The operator's console of a laser cutting machine stands on a single upright tube. This part joins the console's back to the flange on that tube.

Datum: the tube's axis and the flange's top face (mm).
- Flange 100 across, four M6 screws from below on an 84 circle, 40 hole for cables.
- The console's back, 4 mm steel, is 136 ahead of the axis at flange level and leans rearward by 28.5 degrees as it rises. At that lower corner it is bent forward under the shelf, with an outside radius of 8.
- Two upright ribs, 6 thick, run from the back to 50 behind the axis. Their inner faces are 84 either side of it.
- The screws must go in without anyone holding nuts.
- Someone leans on the shelf with 800 N, 534 ahead of the axis. The shelf reaches 324 to one side of the axis and 136 to the other.
- 200 a year, welded to back and ribs.

The ribs carry the console's height, so between them a flat plate is enough: 181 x 168 mm and 10 mm thick, laser cut from S235. It ends level with the flange's rear edge. A 40 mm hole continues the cable way.

Four M6 threads are cut in the plate itself, so the screws go in from below and no nut has to be held above. The screws reach 6 mm into the plate, which gives six turns.

The front edge is cut square. Against the leaning back it touches at the top and leaves a groove below, which the bend at the back's foot widens to 10 mm at the underside. The weld fills it.

Leaning on the shelf makes 800 x 0.534 = 427 N m. About the flange's front edge, 484 mm from the load, it is 387 N m, and each rear screw pulls with about 2.3 kN, 54 mm from the nearest rib. By a simple strip estimate a 6 mm plate would bend there nearly to its yield point. With the same load at the shelf's far corner, 324 mm to the side, one rear screw pulls with about 3.1 kN. On a strip 50 mm wide, held level at rib and flange, that makes 3100 x 54 / 2 = 84 N m, or 280 N/mm2 in a 6 mm plate, where S235 yields at 235.

This is the part's weak place, so the plate is 10 mm thick, which brings the stress down to 100 N/mm2. A load test still has to come before series production.

The part in FreeCAD (millimetres):

```python
"""Console bracket.
The origin is the middle of the edge where the console's shelf and screen meet; x runs rearward and z up.
The tube's axis is at x = 180, y = 94, and the flange's top face at z = -54."""

import math
import FreeCAD as App
import Part
from FreeCAD import Vector

BOTH = (-1, 1)
CONSOLE_KNEE = (120, -1486, 890)
SHELF_T = 54
SCREEN_LEAN = 28.5
CONSOLE_TOP_W = 73
BRACKET_T = 10
ARM_X = 300
ARM_Y = -1392
ARM_FLANGE_D = 100
CABLE_HOLE = 40


def corners(across_x, across_y, z):
    return [Vector(i * across_x / 2, j * across_y / 2, z) for i in BOTH for j in BOTH]


def bolt_circle(pcd, z):
    return corners(pcd / math.sqrt(2), pcd / math.sqrt(2), z)


LEAN = math.radians(SCREEN_LEAN)
ARM_HEAD = Vector(ARM_X - CONSOLE_KNEE[0], ARM_Y - CONSOLE_KNEE[1], -SHELF_T)  # on the console
ARM_FLANGE_SCREW_D = 6


def console_back_x(z):
    return CONSOLE_TOP_W + z * math.tan(LEAN)


BRACKET_HALF = 84
BRACKET_BACK = console_back_x(BRACKET_T - SHELF_T)
BRACKET_REAR = ARM_HEAD.x + ARM_FLANGE_D / 2

bracket = Part.makeBox(
    BRACKET_REAR - BRACKET_BACK,
    2 * BRACKET_HALF,
    BRACKET_T,
    Vector(BRACKET_BACK, ARM_HEAD.y - BRACKET_HALF, -SHELF_T),
)
holes = [Part.makeCylinder(CABLE_HOLE / 2, BRACKET_T, ARM_HEAD)]
holes += [Part.makeCylinder(ARM_FLANGE_SCREW_D / 2, BRACKET_T, ARM_HEAD + p) for p in bolt_circle(84, 0)]

result = bracket.cut(holes)
Part.show(result)
```
